This body joins a robot's bend axis to its tool drive, turning 125° either way round the forearm's head; the datum is the bend axis where it crosses the tool's axis. The head fills the space from 44 mm right to 66 mm left and sweeps a 74.5 mm radius. Behind it runs the forearm's tube, a rounded section 86 mm high and 81 mm wide at 86 mm from the axis. On the left, the bend reducer's turning ring, 140 mm in diameter, has a flange that seats 100 mm out, with sixteen M6 screws on a 154 mm circle. On the right, two 40 mm bearing cartridges seat 54 mm out, on the axis and 90 mm below, with a 10 mm gear pin 45.75 mm below the axis. The tool reducer has a 96 mm spigot and seats 125 mm below. The load centre is 475 mm below the axis, with moments up to 1,200 N m either way. Grease stays in, coolant out; 40 a year, shapes may change.

One piece must hold several bearing axes true round a moving head, so I cast it in ductile iron 500-7 and bore the seats afterwards. Printed sand moulds need no pattern, so the shape can still change.

The left side carries the load. A ring 172 mm across takes the reducer, and a curved web 27 mm thick runs from it down to the tool housing. It passes 5 mm outside the head and 6.5 mm below its sweep. At 125°, though, the top edges of its foot, 48 mm before and behind the tool's axis, would cut 0.5 mm into the forearm's tube if they were left square. An 8 mm chamfer on them, from 20 to 45 mm left, leaves about 3.5 mm. At the web's corner, 81 mm down, a sideways moment of 1,200 N m has fallen to 995 N m. On a section 96 x 27 mm that gives about 85 MPa, and a 6 mm radius inside the corner would about double it there, to 170 MPa. Sand-cast aluminium A356-T6 yields at about 165 MPa and endures only about 60 MPa when the load reverses, so it would be too weak. That is why the body is of ductile iron, at 6.6 kg and 2.7 times the weight, and why that radius is 12 mm, which still clears the head by 3 mm. The corner sees about 135 MPa, in a metal that yields at 320 MPa and endures about 220 MPa reversed.

The right cheek starts 1.5 mm from the head and holds the gear train in a pocket 23 mm deep. The pocket is open to the outside, so the gears go in from the side, under a flat cover. The bend reducer's and upper cartridge's seats are bored in one set-up to keep them in line.

The model, in CadQuery:

```python
"""Wrist body, cast in ductile iron 500-7."""

import math
import cadquery as cq

PITCH = {4: 0.7, 6: 1}  # ISO 261 coarse
LEAD_IN = 0.5
SIDES = (-1, 1)


def polar(radius, angle):
    return radius * math.cos(math.radians(angle)), radius * math.sin(math.radians(angle))


def ring(d, count):
    """Points on a circle, evenly spaced from half a step."""
    return [polar(d / 2, (k + 0.5) * 360 / count) for k in range(count)]


def near(*xyz):
    return cq.selectors.NearestToPointSelector(xyz)


def turned(profile, places):
    """(radius, z) revolved about the normal of a workplane, at each of its points."""
    # the profile's z is the workplane's normal
    solid = cq.Workplane("XZ").polyline(profile).close().revolve(360, (0, 0, 0), (0, 1, 0)).val()
    return places.eachpoint(lambda place: solid.moved(place), useLocalCoordinates=True)


def seat(d, depth, places):
    """A bore from a face at z = 0 down, with its lead-in."""
    return turned([(0, 0), (d / 2 + LEAD_IN, 0), (d / 2, -LEAD_IN), (d / 2, -depth), (0, -depth)], places)


def threaded(d, thread, core, places):
    """A thread over a deeper core hole."""
    r = (d - PITCH[d]) / 2
    return turned([(0, 0), (d / 2, 0), (d / 2, -thread), (r, -thread), (r, -core), (0, -core)], places)


def tap(d, reach, places):
    """Blind threads for screws that reach so far below the face."""
    pitch = PITCH[d]
    return threaded(d, reach + math.ceil(3.2 * pitch) / 2, reach + math.ceil(6.6 * pitch) / 2 + 0.5, places)


WRIST_MODULE = 1.5
SPURS = (31, 30, 29)
IDLER_DROP = WRIST_MODULE * (SPURS[0] + SPURS[1]) / 2
LOWER_DROP = IDLER_DROP + WRIST_MODULE * (SPURS[1] + SPURS[2]) / 2
CHEEK_IN = 45.5
CHEEK_FLOOR = 54
CHEEK_OUT = 77
TWIST_FACE = 125
YOKE_RING_D = 172
YOKE_RING_BORE = 140
YOKE_RING_IN = 69
YOKE_RING_OUT = 100
CARTRIDGE_D = 40
CARTRIDGE_HOLES = ring(48, 4)
GEAR_COVER_HOLES = [(side * x, z) for side in SIDES for x, z in ((26, 26), (37, -22), (37, -68), (34, -114))]
COVER_DOWELS = [(side * 37, -45) for side in SIDES]  # the cover carries the idler pin's outer end
IDLER_PIN = 10
TWIST_CASE_HOLES = [p for p in ring(118, 16) if p[1] < 40]  # none under the wrist's gear case
YOKE_HOLES = ring(154, 16)  # through the pin ring's flange
YOKE_TOOLING = [p for p in YOKE_HOLES[::2] if p[1] < 50]  # drilled right through

cheek_floor = cq.Workplane("XZ", origin=(0, -CHEEK_FLOOR, 0))
cheek_face = cq.Workplane("XZ", origin=(0, -CHEEK_OUT, 0))
yoke_face = cq.Workplane(cq.Plane((0, YOKE_RING_OUT, 0), (1, 0, 0), (0, 1, 0)))
twist_face = cq.Workplane(cq.Plane((0, 0, -TWIST_FACE), (1, 0, 0), (0, 0, -1)))
# inlet and outlet of the lower mitre pair's and the twist reducer's room
wrist_plugs = [cq.Workplane(cq.Plane((side * 50, 0, -102), (0, 1, 0), (side, 0, 0))) for side in SIDES]


def wrist_outside():
    cheek = (
        cq.Workplane("XZ", origin=(0, -CHEEK_IN, 0))
        .polyline([(-44, 0.5 - TWIST_FACE), (44, 0.5 - TWIST_FACE), (44, 44), (-44, 44)])
        .close()
        .extrude(CHEEK_OUT - CHEEK_IN)
        .edges("|Y and <Z").fillet(12)
        .edges("|Y and >Z").fillet(30)
    )
    yoke_ring = (
        yoke_face.circle(YOKE_RING_D / 2)
        .extrude(YOKE_RING_IN - YOKE_RING_OUT)
        .faces("<Y").edges().fillet(4)
        .faces(">Y").edges().fillet(2)
    )
    twist_profile = (
        cq.Sketch()
        .polygon([(0, -TWIST_FACE), (67, -TWIST_FACE), (67, -107), (34, -84), (0, -84), (0, -TWIST_FACE)])
        .vertices(near(67, -TWIST_FACE, 0)).fillet(1).reset()
        .vertices(near(67, -107, 0)).fillet(6).reset()
        .vertices(near(34, -84, 0)).fillet(14).reset()
    )
    twist_housing = cq.Workplane("XZ").placeSketch(twist_profile).revolve(360, (0, 0, 0), (0, 1, 0))
    cartridge_boss = (
        cq.Workplane("XZ", origin=(0, 34, -LOWER_DROP))
        .circle(27)
        .extrude(34 + CHEEK_IN + 2)
        .faces(">Y").edges().fillet(12)
    )

    # sweeps from the twist housing up to the ring
    web = (
        cq.Workplane("YZ")
        .polyline([(20, -122), (80, -122), (98, -84), (98, -50), (71, -50), (71, -81), (20, -81)])
        .close()
        .extrude(70, both=True)
        .edges(near(0, 80, -122)).fillet(16)
        .edges(near(0, 98, -84)).fillet(20)
        .edges(near(0, 71, -81)).fillet(12)
    )
    web = web.intersect(
        cq.Workplane("XZ").polyline([(-39, -123), (39, -123), (55, -48), (-55, -48)]).close().extrude(-100)
    )
    for side in SIDES:  # chamfers that clear the forearm's tube at 125 degrees
        web = web.cut(
            cq.Workplane("XZ", origin=(0, 32, 0))
            .polyline([(side * 39, -80), (side * 50, -91), (side * 50, -80)])
            .close()
            .extrude(13, both=True)
        )

    outside = cheek.union(yoke_ring).union(twist_housing).union(cartridge_boss).union(web)
    for plug in wrist_plugs:
        outside = outside.cut(plug.rect(14, 12).extrude(20).edges("|X").fillet(5))
    return outside


wrist = (
    wrist_outside()
    .cut(twist_face.circle(21).extrude(LOWER_DROP + 2 - TWIST_FACE))
    .cut(seat(YOKE_RING_BORE, YOKE_RING_OUT - YOKE_RING_IN, yoke_face))
    # gear case
    .cut(cheek_floor.center(0, -LOWER_DROP / 2).slot2D(LOWER_DROP + 60, 60, 90).extrude(CHEEK_OUT - CHEEK_FLOOR))
    # cartridges and idler pin
    .cut(seat(CARTRIDGE_D, CHEEK_FLOOR - CHEEK_IN, cheek_floor))
    .cut(seat(CARTRIDGE_D, CHEEK_FLOOR - 5, cheek_floor.pushPoints([(0, -LOWER_DROP)])))
    .cut(seat(IDLER_PIN, CHEEK_FLOOR - CHEEK_IN, cheek_floor.pushPoints([(0, -IDLER_DROP)])))
    .cut(seat(4, 7.2, cheek_face.pushPoints(COVER_DOWELS)))
    # twist reducer
    .cut(seat(96, 11, twist_face))
    .cut(tap(6, 25 - 12, twist_face.pushPoints(TWIST_CASE_HOLES)))
    # cartridge, gear cover and yoke screws
    .cut(cheek_floor.pushPoints(CARTRIDGE_HOLES).circle(4 / 2).extrude(CHEEK_IN - CHEEK_FLOOR))
    .cut(tap(4, 12 - 4, cheek_floor.pushPoints([(x, z - LOWER_DROP) for x, z in CARTRIDGE_HOLES])))
    .cut(tap(4, 10 - 3.3, cheek_face.pushPoints(GEAR_COVER_HOLES)))
    .cut(tap(6, 20 - 6, yoke_face.pushPoints(YOKE_HOLES)))
    .cut(yoke_face.pushPoints(YOKE_TOOLING).circle(5 / 2).extrude(YOKE_RING_IN - YOKE_RING_OUT))
)
for plug in wrist_plugs:
    wrist = wrist.cut(threaded(6, 8 + 3 * PITCH[6], 32, plug))

result = wrist
```
